- Holds test tubes upright on a mixer's tray and is carried, full, to and from the bench.
- Tubes: 12 x 75 mm glass, 12 to 12.4 mm across, capped, half full, about 8 g each. At least 40 of them.
- Seat: a recess in soft foam, 131.5 x 241.5 mm with 4.5 mm corner radii, 25 mm deep. It should grip the rack lightly.
- Motion: the tray circles by 3.6 mm at up to 2,500 rpm while a pad holds the tube tops still, so each tube tilts a little all the time.
- Tubes go in and out by hand, and must stay in if the rack is turned over.
- Low mass matters: each kilogram on the tray pulls with 123 N.
- Replaced when soiled. 600 a year with new machines.

Each tube must tilt thousands of times a minute without knocking, so the rack is soft foam, which is light too. At 600 a year it is routed from sheet, with no mould to pay for.

The block is 132 x 242 mm, 0.5 mm over the recess, and 48 mm high, so 23 mm stand out to take hold of. It has 44 wells: five columns at 24.5 mm and nine rows at 25.5 mm, with the middle place blank. That leaves walls of almost 12 mm between wells, thick enough not to tear.

A well is 43 deep, with 5 mm of floor. Its upper part is 12.7 mm across with a small lead-in, and lets the tube lean. The lowest 16 mm narrow to 11.5 mm and squeeze the tube's foot. That grip is about 1 N by estimate, against a tube weight of 0.08 N, so an upturned rack should keep its tubes.

The part in CadQuery (millimetres):

```python
"""Rack."""

import cadquery as cq

RACK_W = 132
RACK_L = 242
RACK_T = 48
RACK_HOLE, RACK_DEPTH, RACK_LEAD = 12.7, 43, 0.5  # standard hole for 12 x 75 tubes, which are 12 to 12.4 across
RACK_SEAT_D, RACK_SEAT_L = 11.5, 16  # the foot of each well, where the foam grips the tube
COLUMNS, ROWS, COLUMN_PITCH, ROW_PITCH = 5, 9, 24.5, 25.5
WELLS = [(i * COLUMN_PITCH, j * ROW_PITCH) for j in range(-(ROWS // 2), ROWS // 2 + 1)
         for i in range(-(COLUMNS // 2), COLUMNS // 2 + 1) if i or j]  # the middle place is blank

rack = (
    cq.Workplane("XY")
    .box(RACK_W, RACK_L, RACK_T, centered=(True, True, False))
    .faces(">Z").workplane()
    .pushPoints(WELLS)
    .cskHole(RACK_HOLE, RACK_HOLE + 2 * RACK_LEAD, 90, depth=RACK_DEPTH - RACK_SEAT_L)
    .pushPoints(WELLS)
    .hole(RACK_SEAT_D, RACK_DEPTH)
)

result = rack
```
